Design the rocking catch that keeps a plug-in module in its shelf. It turns on a 5 mm shaft, and all positions count from that axis. The case's underside lies 16 mm below and has a slit 3.5 mm wide. The shelf's slot runs from 12 to 21 mm behind.

When locked, a finger on the handle supports the catch 1.85 mm above the axis and 18 mm in front, and the catch must reach at least 3 mm below the underside. When the finger drops away, a coil spring turns the catch until nothing stands out. The spring has a 4.8 mm bore, stands 9 mm in front, has its upper seat 24 mm above and needs 17.5 mm of length when locked. A fixed tab, 8.4 mm above the axis and reaching 5 mm behind it, ends the travel. The locked catch holds 100 N toward the front. We need 20,000 a year, for dry indoor use.

Every job lies in one plane, so a flat blank does them all: 1.5 mm S355 steel, pierced and blanked in a die, tumbled and zinc plated. It runs freely in the 3.5 mm slit.

The hook ends 19.5 mm below the axis, which puts 3.5 mm into the shelf. Its neck is 6 mm wide. With 100 N acting about 8.5 mm below the neck's top, the stress is 850 / 9 = 94 MPa. The nose, 4.65 mm high, sees about 100 MPa at its root. Both are far below the steel's yield.

The top edge runs 6.5 mm above the axis and meets the tab after 17.6 degrees. By then the hook's lowest corner has risen to 1.5 mm inside the underside. A tang 3 mm wide and 3.5 mm high centres the spring, and the edge beside it is the spring's seat, 17.5 mm below the upper one. The shaft hole is 5.2 mm, for an easy turn after plating.

CAD program (CadQuery, mm):

```python
"""Latch, lying flat: x runs rearward and y upward, which the outline calls y and z. The shaft's axis is at (33, 33)."""

import cadquery as cq

PIVOT_Z = 32.5
FINGER_H = 5
LATCH_T = 1.5
LATCH_PIVOT = (33, 33)
LATCH_TOP = 39.5
SHAFT_HOLE = 5.2
HOOK_Y, HOOK_L, HOOK_Z, TANG_Y = 46, 6, 13.5, 24
T = 1
CASE_BOTTOM = 17
FLOOR = CASE_BOTTOM + T


def latch_outline():
    """Corners with their radii, in y and z: the nose lies on the handle's finger, the tang carries the spring."""
    nose, (y, z) = PIVOT_Z + FINGER_H / 2 - 0.15, LATCH_PIVOT
    return [(14.4, nose, 0.8), (21, nose, 1.5), (y - 4, z - 6, 3), (HOOK_Y, z - 9, 1.5), (HOOK_Y, HOOK_Z, 0.8), (HOOK_Y + HOOK_L - 3, HOOK_Z, 1), (HOOK_Y + HOOK_L, FLOOR, 2),
            (HOOK_Y + HOOK_L, LATCH_TOP, 4), (TANG_Y + 1.5, LATCH_TOP, 0.4), (TANG_Y + 1.5, LATCH_TOP + 3.5, 0.8), (TANG_Y - 1.5, LATCH_TOP + 3.5, 0.8), (TANG_Y - 1.5, LATCH_TOP, 0.4), (14.4, LATCH_TOP, 1.5)]


def rounded(corners, thickness):
    """A plate from corners (x, y, radius)."""
    plate = cq.Workplane("XY").polyline([c[:2] for c in corners]).close().extrude(thickness)
    for x, y, r in corners:
        plate = plate.edges(cq.selectors.NearestToPointSelector((x, y, thickness / 2))).fillet(r)
    return plate


latch = (
    rounded(latch_outline(), LATCH_T)
    .faces(">Z")
    .workplane(origin=(*LATCH_PIVOT, LATCH_T))
    .hole(SHAFT_HOLE)
)

result = latch
```
